An air cylinder moves a clamp bar that closes on film, and this part links the two. Its datum is the end face of the cylinder's 12 mm piston rod when drawn in, which has an M8 thread 14 mm deep; the bar's back face is 63.5 mm ahead, and the link passes through a 19 mm hole in a plate that reaches from 7 mm behind the datum to 8 mm ahead of it. It travels 25 mm, pushes with up to 640 N and pulls with up to 550 N, while separate guide rods take the side loads; it works above open bags, is wiped clean, and is needed 40 times a year.

The part is a plain strut that is also pulled, so I turn it from 16 mm bright 304 bar, which needs no coating above open bags.

The body is 63.5 mm long, exactly the distance from piston rod to bar. At 16 mm it clears the plate's hole by 1.5 mm all round, and it gives both neighbours a broad shoulder.

A 12 mm M8 stud screws into the piston rod until the shoulder seats, so pushing loads the faces and not the thread. Pulling loads the relief groove behind the thread, 6.1 mm in diameter: 550 / 29.2 mm² = 19 MPa.

The other end has an M6 thread 15 mm deep, for a screw that comes through the clamp bar from the front. The bar then comes off while the rod stays on its cylinder. A plain round body would not ensure this: it gives a spanner no hold, so the stud cannot be tightened properly, and the bar's screw can turn the rod with it or unscrew it from the piston rod. So I mill two flats 13 mm across on the body, from 15 to 25 mm ahead of the stud's shoulder, where they stand at least 7 mm clear of the plate. A spanner on them tightens the stud, and later holds the rod while the bar's screw is turned. For the tightening, the piston rod is pulled out its full 25 mm, so that its end stands 17 mm clear of the plate and a second spanner can hold it by its own flats; the stud is set with thread locker.

The model, in CadQuery:

```python
"""Push rod."""

import math
import cadquery as cq

PITCH = {3: 0.5, 4: 0.7, 5: 0.8, 6: 1, 8: 1.25, 10: 1.5, 12: 1.75}
STUD_CHAMFER = 0.8
HEAD_FRONT = 603
HEAD_T = 15
CLAMP_RANGE = 25
REAR_CLAMP_X = 658.5
PUSH_D, PUSH_STUD, PUSH_THREAD = 16, 12, 15
PUSH_FLATS, PUSH_GRIP = 13, (15, 25)  # size across the spanner flats, and where they start and end ahead of the shoulder
CLAMP_CYLINDER = (32, CLAMP_RANGE, 47, 69, 32.5, 6, 12, 8, 7)
PUSH_X = HEAD_FRONT - HEAD_T + CLAMP_CYLINDER[-1]
PUSH_L = REAR_CLAMP_X - PUSH_X


def relief(d, pitch):
    """Root diameter and width of the groove at the end of a thread."""
    return round(d - 1.5 * pitch, 1), math.ceil(1.6 * pitch)


def stud(z, up, d, length, pitch=0):
    """A spigot on the face at z, upward (1) or downward (-1); with a pitch it is threaded and relieved."""
    root, width = relief(d, pitch)
    foot = [(root / 2, 0), (root / 2, width), (d / 2, width)] if pitch else [(d / 2, 0)]
    return turned([(r, z + up * h) for r, h in [(0, 0), *foot, (d / 2, length - STUD_CHAMFER), (d / 2 - STUD_CHAMFER, length), (0, length)]])


def turned(points):
    """Revolves a half section (radius, z) about z."""
    return cq.Workplane("XZ").polyline(points).close().revolve(360, (0, 0, 0), (0, 1, 0))


# spanner flats
flats = (
    cq.Workplane("XY", origin=(0, 0, PUSH_GRIP[0]))
    .rarray(PUSH_FLATS + PUSH_D, 1, 2, 1)
    .rect(PUSH_D, PUSH_D)
    .extrude(PUSH_GRIP[1] - PUSH_GRIP[0])
)

# a blind thread, with its core hole three pitches deeper
rod = (
    cq.Workplane("XY")
    .circle(PUSH_D / 2)
    .extrude(PUSH_L)
    .union(stud(0, -1, 8, PUSH_STUD, PITCH[8]))
    .faces(">Z")
    .workplane(origin=(0, 0, PUSH_L))
    .cboreHole(6 - PITCH[6], 6, PUSH_THREAD, PUSH_THREAD + 3 * PITCH[6])
    .cut(flats)
)

result = rod
```
